Half a million moving contacts a year are needed for 6 kA miniature circuit breakers of up to 32 A, at the lowest cost. The contact rocks on a 2 mm pin in a space 2.2 mm wide; from that pin (x to the front, y up) it meets a flat fixed tip at x = -15.5, whose face lies at y = -5.8, and must stand at least 4 mm off it when its tail rests against a stop at (3.7, 1.5). A coil spring of 4 mm outside and 2.8 mm inside diameter, 13 mm long as fitted, pushes the tail up from a floor at (4.5, -16.5) and gives about 5.5 N at the closed contact; a flexible braid is joined on top between x = -11 and -5, and in a short circuit a striker with a 4.6 mm head hits the arm from below at x = -6.

At half a million a year a separate silver-alloy tip would cost a lot, so the arm is its own contact: ETP copper with 5 µm of silver. It is flat, so it is blanked from 2 mm strip and plated after tumbling.

The nose is rounded to 2.5 mm, so it rolls a little on the fixed tip as it closes. Its lowest point is 1.2 mm below the pin, which gives an open gap of 5.8 - 1.2 = 4.6 mm.

Between nose and braid the arm is at least 4.5 mm deep. The current density is 32 A / (4.5 × 2) = 3.6 A/mm².

The underside has a flat throat about 5 mm long, so that the striker's 4.6 mm head lands within it. The straight back gives the braid a level seat.

Under the tail a pip 1.7 mm wide enters the spring. Across its corners it measures 2.6 mm, so it fits the 2.8 mm bore and keeps the spring in place. The pin hole is 2.1 mm, for free rocking.

The model, in CadQuery:

```python
"""MCB arm. Its nose is pressed home with 5.5 N. The striker meets its throat just after the latch has let go, and throws it open."""

import cadquery as cq

WALL = 1.2
SNUG = 0.05
SUNK = WALL / 2
ARM_STOP = (-6.3, 5)
ARM_NOSE = (-25.5, 5.5)
ARM_NOSE_R = 2.5
ARM_TOE = 1.7
ARM_SEAT = (-5.5, -1)
ARM_BACK = ARM_NOSE[1] + ARM_NOSE_R
ARM_SHOULDER, ARM_NAPE, ARM_THROAT = ((-7.6, 4), (-8.6, 5.6)), -15, ((ARM_NOSE[0], 3.8), (-18.5, 2.8), (-13.2, 2.8), (-12, ARM_SEAT[1]))
ARM_TAIL = 2.3
ARM_PIP_R = 0.85
STOP_R = 1
ARM_AT = (-10, 2.5)
PIN = 2
ARM_T = 2

# One spring under its tail opens a gap of 4.6 and, past the touch, presses the nose on the fixed tip.
u, v = ARM_SEAT
blank = (
    cq.Workplane("XY")
    .polyline([
        (u + ARM_TAIL, v),
        (u + ARM_TAIL, ARM_STOP[1] - STOP_R),
        *ARM_SHOULDER,
        (ARM_NAPE, ARM_BACK),
        (ARM_NOSE[0], ARM_BACK),
        *ARM_THROAT,
    ])
    .close()
    .extrude(ARM_T / 2, both=True)
    .edges("|Z")
    .filter(lambda edge: edge.Center().x > ARM_NOSE[0] + 1)
    .fillet(ARM_T / 4)
)

nose = (
    cq.Workplane("XY")
    .center(ARM_NOSE[0], ARM_NOSE[1] - ARM_TOE / 2)
    .slot2D(ARM_TOE + 2 * ARM_NOSE_R, 2 * ARM_NOSE_R, 90)
    .extrude(ARM_T / 2, both=True)
)

pip = (
    cq.Workplane("XY")
    .center(u, v + (1 - SUNK) / 2)
    .slot2D(1 + SUNK + 2 * ARM_PIP_R, 2 * ARM_PIP_R, 90)
    .extrude(ARM_T / 2, both=True)
)

pin_hole = cq.Workplane("XY").circle(PIN / 2 + SNUG).extrude(ARM_T, both=True)

# Drawn about its own pin.
result = blank.union(nose).union(pip).translate((-ARM_AT[0], -ARM_AT[1], 0)).cut(pin_hole)
```
